- In a robot's forearm, this piece separates air tubes from a toothed belt and holds a fixed plastic sleeve that leads them through the wrist.
- Datum: wrist axis at the pulleys' front face; x negative towards the motor.
- Pulley flanges: radius 20.5 at x = 0, radius 17.3 at x = -95.
- Four M4 spacers end 9 mm in front of the pulleys, at (-137, ±26) and (-53, ±26).
- Sleeve: a 56 mm flange behind the guard, M3 threads at (16, ±16), and a flared mouth 27 mm across that must stay open.
- The tubes come from behind, beyond the motor pulley, and run along the front in a bundle 22 mm wide and 4 mm high. A tie with a 3.6 × 0.8 mm band anchors them.
- Cover: 16 mm in front of the pulleys. Side room: 38 mm each way.
- The sleeve resists 0.5 N m of friction.
- One per arm, 300 a year.

The guard has to shield, carry and guide, and all of it can be done in one flat plate. It is 1.5 mm DC01, laser-cut and powder-coated so that no bare edge rubs the tubes. With the bundle and its tie it takes 6.3 of the 7 mm before the cover.

A half width of 32 mm covers both pulleys, backs the whole sleeve flange and clears the side walls by 6 mm. The 32 mm hole leaves the sleeve's flared mouth free. Two 3.4 mm holes take its screws. They lie 32 mm apart, so 0.5 N m puts only 16 N on each.

At the motor end a notch, 34 mm wide and 21 mm deep, lets the tubes rise to the front. It stops 9.7 mm short of the pulley's flange, so they stay off the belt. Slots for the tie follow at x = -116, where the tubes have just come up.

The model, in CadQuery:

```python
"""Wrist belt guard. It carries the wrist's sleeve. The tubes rise through the notch at its back.

The wrist axis is at x = y = 0. The guard's front is at z = 0, 10.5 in front of the pulleys, and z points to them.
"""

import cadquery as cq

CLEARANCE = {3: 3.4, 4: 4.5}
TIE = (3.6, 0.8)
GUARD = 1.5
SLEEVE_SCREW = (16, 16)

centres = 95
sleeve = 16
posts = (42, 26)
bundle = 11
tie = -116

r = 32
back, notch = -centres - posts[0] - 6, tie - 6

# Two slots for a cable tie; the lines run along x
tie_slots = (
    cq.Workplane("XY")
    .pushPoints([(tie, s * (bundle + 0.9)) for s in (1, -1)])
    .rect(TIE[0] + 1.4, 2)
    .extrude(GUARD)
    .edges("|Z")
    .fillet(0.5)
)

result = (
    cq.Workplane("XY")
    .moveTo(0, -r)
    .threePointArc((r, 0), (0, r))
    .lineTo(back, r)
    .lineTo(back, 17)
    .lineTo(notch, 17)
    .lineTo(notch, -17)
    .lineTo(back, -17)
    .lineTo(back, -r)
    .close()
    .extrude(GUARD)
    .edges("|Z")
    .edges(cq.selectors.BoxSelector((back - 1, -r - 1, -1), (notch + 1, r + 1, GUARD + 1)))
    .fillet(3)
    .faces(">Z")
    .workplane(origin=(0, 0, 0))
    .hole(2 * sleeve)
    .pushPoints([(-centres + i * posts[0], j * posts[1]) for i in (-1, 1) for j in (-1, 1)])
    .hole(CLEARANCE[4])
    .pushPoints([(SLEEVE_SCREW[0], s * SLEEVE_SCREW[1]) for s in (1, -1)])
    .hole(CLEARANCE[3])
    .cut(tie_slots)
)
```
